A small two-stage planetary gearhead needs one fixed internal gear that serves both stages. Lengths run from the housing's seat, at 0.

- Gears: module 0.4, 20°. Three planets of 24 teeth turn on a 14.4 mm radius, from 2.4 to 11.4 mm, and can shift 0.1 mm. Three of 30 teeth turn on a 13.2 mm radius, from 17.5 to 24.5 mm. Their teeth are 0.01 mm thin; backlash is to be 0.03 mm.
- Carrier parts 36 mm across turn inside it.
- Seats: aluminium bores of 43 mm, 15 ±0.011 mm deep in the housing and 12 ±0.01 mm in a barrel screwed on over the gear.
- Two 2 mm dowels stand 1.8 mm out of the housing's seat, opposite each other at 20.3 mm radius.
- Torque to resist: 9.5 N m, up to 122 N a mesh.
- It must not rattle, also 50 K warmer. Greased.
- 5,000 a year.

Both planet rows call for 96 teeth, so one broach cuts the whole length. I take 42CrMo4 bought tempered, turn it, broach it and grind the ends. It is not quenched afterwards, because the teeth would distort and need another finish.

The outside is 42.98 mm, which leaves 1.8 mm of rim behind the tooth roots. The tips stand at 37.6 mm, 0.8 mm clear of the carrier parts.

The length is 27.045 ±0.004 mm for a room of 27.00 mm, so the screwed-on barrel squeezes the ring. Tolerances can use 0.025 mm of that. Aluminium outgrows steel by about 0.015 mm over 50 K, so the worst ring keeps 0.045 - 0.025 - 0.015 = 0.005 mm of squeeze when warm. With only 0.03 mm of extra length it would be 0.01 mm loose, and could rattle.

Should a ring come loose all the same, the dowels hold the torque, at 9.5 / (2 x 0.0203) = 234 N each. Their notches are 2.02 mm wide and 2 mm deep. A dowel that creeps out stops on the notch's floor, 0.3 mm short of the planets.

The model, in CadQuery:

```python
"""Ring gear."""

import math
import cadquery as cq

SLIP = 0.02
LEAD_IN = 0.5
MODULE, PRESSURE_ANGLE, SUN_BACKLASH, RING_BACKLASH = 0.4, 20, 0.02, 0.03
THINNING = SUN_BACKLASH / 2  # of a sun's or a planet's teeth
RING_TEETH = 96
RING_D = 43
RING_ROOM = 27
RING_NIP = 0.045  # ground so much longer than its room, so that the barrel clamps it, also when warm
RING_L = RING_ROOM + RING_NIP
DOWEL_D = 2
NOTCH_DEPTH = 2


def polar(r, degrees):
    return r * math.cos(math.radians(degrees)), r * math.sin(math.radians(degrees))


def flank(teeth, r_from, r_to, thinner, steps=4):
    """Radius and half angle along one involute flank, from the root to the tip."""
    base = MODULE * teeth / 2 * math.cos(math.radians(PRESSURE_ANGLE))
    involute = lambda a: math.tan(a) - a
    half = (math.pi / 2 - thinner / MODULE) / teeth + involute(math.radians(PRESSURE_ANGLE))
    radii = [r_from + (r_to - r_from) * k / steps for k in range(steps + 1)]
    return [(r, math.degrees(half - involute(math.acos(min(base / r, 1))))) for r in radii]


def toothed(teeth, root_d, tip_d, thinner):
    """A wheel's outline, with a tooth on +X."""
    side, step = flank(teeth, root_d / 2, tip_d / 2, thinner), 360 / teeth
    (root, at_root), (tip, at_tip) = side[0], side[-1]
    outline = cq.Workplane("XY").moveTo(*polar(root, -at_root))
    for a in (k * step for k in range(teeth)):
        outline = (
            outline.spline([polar(r, a - half) for r, half in side[1:]], includeCurrent=True)
            .threePointArc(polar(tip, a), polar(tip, a + at_tip))
            .spline([polar(r, a + half) for r, half in side[-2::-1]], includeCurrent=True)
            .threePointArc(polar(root, a + step / 2), polar(root, a + step - at_root))
        )
    return outline.close()


RING_SPACES = (RING_TEETH, MODULE * (RING_TEETH - 2), MODULE * (RING_TEETH + 2.5), THINNING - RING_BACKLASH)
NOTCH_W = DOWEL_D + SLIP

ring = (
    cq.Workplane("XY")
    .circle((RING_D - SLIP) / 2)
    .extrude(RING_L)
    .edges("%CIRCLE")
    .chamfer(LEAD_IN)
    .cut(toothed(*RING_SPACES).extrude(RING_L, combine=False))
    .cut(cq.Workplane("XY").box(NOTCH_W, RING_D + 1, 2 * NOTCH_DEPTH))  # takes the two dowels
)

result = ring
```
